A gas spring of 60 N holds up the lid of a panel-washing robot, and this piece carries its upper eye on the side of a 2 mm aluminium channel under that lid. From the eye's centre, the channel's face lies 14.25 mm to one side, its lower edge is 3.5 mm up and its bend begins 27.5 mm up; the eye is 6 mm wide and turns on a shoulder screw with a shoulder 6 × 8 mm and 9.5 mm of M5 thread. It swings with the lid inside a dry box, 200 a year.

With only 60 N to carry, the screw's thread decides the thickness. A 10 mm bar takes all 9.5 mm of it and leaves 1.25 mm between lug and eye.

I saw a 34 mm length from 20 × 10 mm 6061 flat bar, then drill and tap one hole. There is nothing to mill.

The hole lies 10 mm from the lower end and from both sides. There it passes just below the channel's edge, so the tap runs clear through. Upward the lug reaches 24 mm over the eye. That gives 20.5 mm of overlap for welding to the channel and stops 3.5 mm short of its bend. The lug is powder coated together with the channel, with a plug in its thread, as the powder would keep the screw out.

The model, in FreeCAD:

```python
"""Stay lug. Welded to the outside of the channel's leg. x = 0 is its face toward the gas spring's upper eye, whose centre lies on the x axis at x = 4.25."""

import FreeCAD as App
import Part
from FreeCAD import Vector

X = Vector(1, 0, 0)
STAY_LUG_T = 10
STAY_LUG_L = 34
STAY_EDGE = 10

lug = Part.makeBox(STAY_LUG_T, 2 * STAY_EDGE, STAY_LUG_L, Vector(-STAY_LUG_T, -STAY_EDGE, -STAY_EDGE))
hole = Part.makeCylinder(5 / 2, STAY_LUG_T + 2, Vector(-STAY_LUG_T - 1, 0, 0), X)
lug = lug.cut(hole)

result = lug
Part.show(result)
```
